Seal between the cast forearm of a robot and its flat lid, to IP65.

- Datum: elbow axis, X toward the wrist. The milled rim is 5 mm wide, but 4.5 mm round the wrist end, where it is bored out to 151 mm for the drive's 147 mm flange. Its outer edge follows a 78 mm radius at X 0 and an 80 mm radius at X 500, joined on each side by a hollow arc of 1,600 mm radius.
- Eight M6 screws: X 50, Y ±63.9; X 175, Y ±53.7; X 300, Y ±53.3; X 425, Y ±62.6. The rim widens to a 16 mm boss at each.
- A steel washer, 11 mm across and 1.6 mm thick, lies on each boss, carries the clamping load and sets the gap.
- The lid holds a greased wrist drive, whose own screws also clamp it down at that end. It comes off for service.
- -20 to +50 °C, rain and hosing.
- 40 needed a year.

The washers fix the gap at 1.6 mm, so the sheet's thickness decides the squeeze. 2 mm gives 20 %, enough to close over a milled rim. The elbow end is the weakest place, since the eight screws leave about 350 mm of rim there without one. With those alone it wouldn't keep its squeeze: the lid, 10 mm aluminium, reaches 128 mm past them, and rubber pressed by 20 % pushes with some 10 N per mm of rim. That full push would lift the lid's end by about 1.4 mm, so the lid would rise until less than half of the 0.4 mm squeeze was left there.

So I ask the designers of casting and lid for two more M6 screws at X -49.5, Y ±49.5: a 16 mm boss with its thread in the casting and a countersunk hole in the lid for each. The gasket is drawn for all ten. The two split that run into three of about 120 mm. The push on the outermost is then 120 x 10 = 1,200 N, which bends a 50 mm wide strip of lid between the two screws, 99 mm apart, by about 0.05 mm. The lid's end rises by less than 0.1 mm, and over 0.3 mm of the squeeze stays. The gasket isn't to be cut until casting and lid have both screws: before that, two of its washers would have no boss to lie on, and the lid's end would still lift.

I choose NBR for the grease inside, and laser-cut the ring in one piece. At 40 a year a cutting die isn't needed, and the long hollow sides are no harder to cut than straight ones.

The ring is 5 mm wide all round, and widens with the rim at the bosses. At the wrist end it overhangs the rim by 0.5 mm, and stays 1.5 mm clear of the drive's flange. At the bosses it has 11 mm holes, the size of the washers, so the gasket holds all ten in place while the lid is lowered. 2.5 mm of rubber remains round each hole. The screws pull metal against metal, so the lid doesn't work loose as the rubber ages.

The model, in CadQuery:

```python
"""Forearm gasket."""

import math
import cadquery as cq

GASKET_T = 2
SQUEEZE = 0.2
GASKET_GAP = GASKET_T * (1 - SQUEEZE)
FORE_L = 500
WALL = 5
BOSS_D = 16
FORE_R = (78, 80, 1600)
FORE_SCREWS_X = (50, 175, 300, 425)
FORE_END_SCREWS = (135, 225)  # at these angles round the elbow two more screws hold the lid's end down
LIMITER = (11, 6.4, GASKET_GAP)  # a washer in the gasket at each screw sets its squeeze and carries the load


def polar(r, angle, centre=(0, 0)):
    return centre[0] + r * math.cos(math.radians(angle)), centre[1] + r * math.sin(math.radians(angle))


def waist_centre(length, radii):
    a, b = radii[0] + radii[2], radii[1] + radii[2]
    x = (a * a - b * b + length * length) / (2 * length)
    return x, math.sqrt(a * a - x * x)


def link_outline(length, radii, inset=0.0):
    """Two barrels, and a long hollow arc on each side between them."""
    x, y = waist_centre(length, radii)
    first, second, waist = radii[0] - inset, radii[1] - inset, y - radii[2] - inset
    a, b, end = math.degrees(math.atan2(y, x)), math.degrees(math.atan2(y, x - length)), (length, 0)
    return (
        cq.Workplane("XY")
        .moveTo(*polar(first, a))
        .threePointArc((-first, 0), polar(first, -a))
        .threePointArc((x, -waist), polar(second, -b, end))
        .threePointArc(polar(second, 0, end), polar(second, b, end))
        .threePointArc((x, waist), polar(first, a))
        .close()
    )


def lid_screws(length, radii, places):
    """Each screw's place, and the angle at which it faces the rim."""
    x0, y0 = waist_centre(length, radii)
    screws = []
    for x in places:
        rise = math.sqrt((radii[2] + BOSS_D / 2) ** 2 - (x - x0) ** 2)
        for way in (1, -1):
            screws.append(((x, way * (y0 - rise)), math.degrees(math.atan2(way * rise, x0 - x))))
    return screws


screws = lid_screws(FORE_L, FORE_R, FORE_SCREWS_X) + [
    (polar(FORE_R[0] - BOSS_D / 2, angle), angle) for angle in FORE_END_SCREWS
]

# the opening inside the wall, less a boss from each screw out to the rim
opening = link_outline(FORE_L, FORE_R, WALL).extrude(GASKET_T)
for (x, y), angle in screws:
    boss = (
        cq.Workplane("XY", origin=(x, y, 0))
        .transformed(rotate=(0, 0, angle))
        .center(BOSS_D / 4, 0)
        .slot2D(BOSS_D * 1.5, BOSS_D)
        .extrude(GASKET_T)
    )
    opening = opening.cut(boss)

seal = (
    link_outline(FORE_L, FORE_R)
    .extrude(GASKET_T)
    .cut(opening)
)

limiters = (
    cq.Workplane("XY")
    .pushPoints([p for p, _ in screws])
    .circle(LIMITER[0] / 2)
    .extrude(GASKET_T)
)

result = seal.cut(limiters)
```
